The sawn ends of two T-slot rails on a rover's deck would catch sleeves and straps, so each end needs closing. The rail is 20 mm wide and 10 high with 1.2 mm corners, and its slot, open at the top, is 6.2 wide between lips 1.8 thick. An M3 thread in the 2 mm deck lies 5.3 mm beyond the rail's end, on its centre line. The part takes knocks and the rub of straps in dry, dusty use, and 8,000 a year are needed.

Eight thousand small, solid pieces a year with a shape on every side suit die casting, and zinc fills thin walls and takes knocks. The cap starts with the rail's own section and falls away to a nose 8 wide and 4.5 high, so a strap slides over it.

One screw alone would let it turn. A tongue 5.9 wide and 2 long therefore enters the rail's slot, with 0.15 of play on each side. The screw's head sits in a 6 mm wide recess, on 2.5 mm of metal, and the recess runs out through the nose. The recess is too shallow for an ordinary M3 x 6 cap screw: its head is 3 high, and its front edge would stand up to 0.4 mm above the slope, where a strap can catch. The screw is therefore an M3 x 6 with a low head, 2 high and 5.5 across (DIN 7984), whose top at 4.5 is no higher than the nose.

Pockets in both sides keep the casting from being one thick lump: about 1.5 mm remains under them and about 2 beside the screw's recess. The outside has 1 degree of draft, and the pockets have 3.

CAD program (CadQuery, mm):

```python
"""Rail cap. x runs outward from the rail's end, z up from the deck."""

import math
import cadquery as cq

M3_CLEAR = 3.4
RAIL_W = 20
RAIL_H = 10
RAIL_R = 1.2
CAP_L, CAP_PLATE, CAP_NOSE_W, CAP_NOSE_H = 8.5, 2.3, 8, 4.5
CAP_SCREW_X, CAP_SEAT, CAP_POCKET_W = 5.3, 2.5, 6  # for a low head, 2 high; one of 3 would stand above the slope
CAP_TONGUE_L, CAP_TONGUE_W, CAP_TONGUE_H = 2, 5.9, 2  # in the rail's slot
CAP_POCKET = [(5.3, 1.6), (8.6, 1.6), (8.6, 7), (5.3, 3.8)]
CAP_DRAFT, CAP_FILLET = 1, 0.3


def both_sides(half):
    """Corners on the -y side, and their mirror images."""
    return [*half, *((x, -y) for x, y in reversed(half))]


def cap_pockets(reach):
    """The two side pockets of a rail cap, from its back plate out to reach."""

    def section(x):
        return (
            cq.Workplane("YZ", origin=(x, 0, 0))
            .polyline(CAP_POCKET)
            .close()
            .offset2D((x - CAP_L / 2) * math.tan(math.radians(3)), "intersection")
            .val()
        )

    pocket = cq.Workplane(obj=cq.Solid.makeLoft([section(CAP_PLATE), section(reach)], True))
    pocket = pocket.edges("not >X").fillet(CAP_FILLET)
    return pocket.mirror("XZ", union=True)


seat = (
    cq.Workplane("XY", origin=(CAP_PLATE + CAP_L / 2, 0, CAP_SEAT))
    .placeSketch(cq.Sketch().rect(CAP_L, CAP_POCKET_W).vertices().fillet(1.5))
    .extrude(RAIL_H, taper=-3)
    .faces("<Z")
    .edges()
    .fillet(CAP_FILLET)
)

plan = both_sides([(-1, -RAIL_W / 2), (CAP_PLATE + 0.2, -RAIL_W / 2), (CAP_L, -CAP_NOSE_W / 2)])
foot = cq.Workplane("XY").polyline(plan).close().extrude(RAIL_R)
cap = (
    cq.Workplane("XY", origin=(0, 0, RAIL_R))
    .polyline(plan)
    .close()
    .extrude(RAIL_H - RAIL_R, taper=CAP_DRAFT)
    .faces(">Z")
    .edges("|X")
    .fillet(RAIL_R)
    .union(foot)
)

# the lower corners follow the rail's
rail = (
    cq.Workplane("XY")
    .box(4 * CAP_L, RAIL_W, 2 * RAIL_H, centered=(True, True, False))
    .edges("|X and <Z")
    .fillet(RAIL_R)
)
side = (
    cq.Workplane("XZ")
    .polyline([(0, 0), (CAP_L, 0), (CAP_L, CAP_NOSE_H), (CAP_PLATE, RAIL_H), (0, RAIL_H)])
    .close()
    .extrude(RAIL_W, both=True)
)
cap = cap.intersect(rail).intersect(side)

cap = cap.cut(seat).cut(cap_pockets(CAP_L + 1))

tongue = (
    cq.Workplane("XY")
    .box(CAP_TONGUE_L, CAP_TONGUE_W, CAP_TONGUE_H, centered=(False, True, False))
    .translate((-CAP_TONGUE_L, 0, RAIL_H - CAP_TONGUE_H))
)
screw = cq.Solid.makeCone(M3_CLEAR / 2 + 0.1, M3_CLEAR / 2, CAP_SEAT, pnt=cq.Vector(CAP_SCREW_X, 0, 0))

result = cap.union(tongue).cut(cq.Workplane(obj=screw))
```
